- A motor controller of up to 1 kg rides on top of a drone's arm, on a saddle 161 × 79 mm. This part grips the arm from below and holds the controller there.
- Datum: the tube's axis, under the controller's middle; x along the tube, z up.
- Tube: 50.8 mm, thin-walled aluminium, which mustn't be dented.
- The saddle has four tubular posts at x ±72, y ±31.5. They end at z −1.1. Above them, M4 threads in the controller's case start at z 29.5 and are 11.5 deep.
- Vibration from the rotor at up to 42 Hz; rain and spray from every side.
- 32,000 a year.

To spare a thin tube, the grip should be long rather than hard. The clamp is a half shell as long as the saddle, 161 mm, with a 2.5 mm wall round the lower half of the tube.

Its flanges end at z −1.5, which leaves 0.4 mm below the saddle's posts. The screws first press the shell onto the tube; then the posts meet the flanges and limit the squeeze. Four M4 × 45 screws pass through 4.5 mm holes in the 3.5 mm flanges and reach 10.5 mm into the case, so the same screws hold clamp, saddle and controller.

Glass-filled nylon is light, doesn't corrode against the aluminium and can be moulded without slides, since everything opens upward or downward. Six cross ribs, 2.6 mm thick, tie the flanges to the shell. Four of them stand in pairs on either side of the screws, where the flanges would bend most.

The part in OpenSCAD (millimetres):

```openscad
// Controller clamp. Lower half of the controller's clamp: four screws draw it against the base.

$fn = 192;

function corners(x, y) = [[x, y], [-x, y], [-x, -y], [x, -y]];

DRAFT = 1;
ARM_D = 50.8;
ESC_LONG = 160;
ESC_WIDE = 78;
ESC_BOLTS = corners(72, 31.5);

TOP = -1.5;
RIB_X = [-78, -65, -22, 22, 65, 78];
RIB_THICK = 2.6;
RIB_DRAFT = 0.5;


// A cylinder along the arm.
module tube(d) {
    rotate([0, 90, 0])
        cylinder(d = d, h = 2 * ESC_LONG, center = true);
}

// A rounded block below the top face; it narrows downwards by draft.
module envelope(wide, long, radius, bottom, draft) {
    high = TOP - bottom;
    hull()
        for (p = corners(wide / 2 - radius, long / 2 - radius))
            translate([p[0], p[1], bottom])
                cylinder(r1 = radius - high * tan(draft), r2 = radius, h = high);
}

// The ribs' outline across the arm, with rounded lower corners.
module rib_outline() {
    radius = 12;
    low = [18, -31];
    side = [39, -8];
    slope = atan2(side[1] - low[1], side[0] - low[0]);
    hull()
        for (m = [0, 1])
            mirror([m, 0]) {
                translate([low[0] - radius * tan(slope / 2), low[1] + radius])
                    circle(r = radius);
                polygon([[0, 0], [0, side[1]], side, [40, 0]]);
            }
}

// One rib's section along the arm, thinner at the bottom.
module rib_section() {
    bottom = -34;
    half = RIB_THICK / 2;
    tip = half - (TOP - bottom) * tan(RIB_DRAFT);
    polygon([[-half, TOP], [-tip, bottom], [tip, bottom], [half, TOP]]);
}

module ribs() {
    intersection() {
        rotate([90, 0, 90])
            linear_extrude(height = 160, center = true)
                rib_outline();
        rotate([90, 0, 0])
            linear_extrude(height = 90, center = true)
                for (x = RIB_X)
                    translate([x, 0])
                        rib_section();
    }
}


difference() {
    intersection() {
        union() {
            tube(ARM_D + 5);
            translate([-ESC_LONG, -ESC_WIDE, -5])
                cube([2 * ESC_LONG, 2 * ESC_WIDE, 5]);
            ribs();
        }
        envelope(ESC_LONG + 1, ESC_WIDE + 1, 8.5, -40, DRAFT);
    }
    tube(ARM_D);
    for (at = ESC_BOLTS)
        translate([at[0], at[1], -6])
            cylinder(d = 4.5, h = 6);
}
```
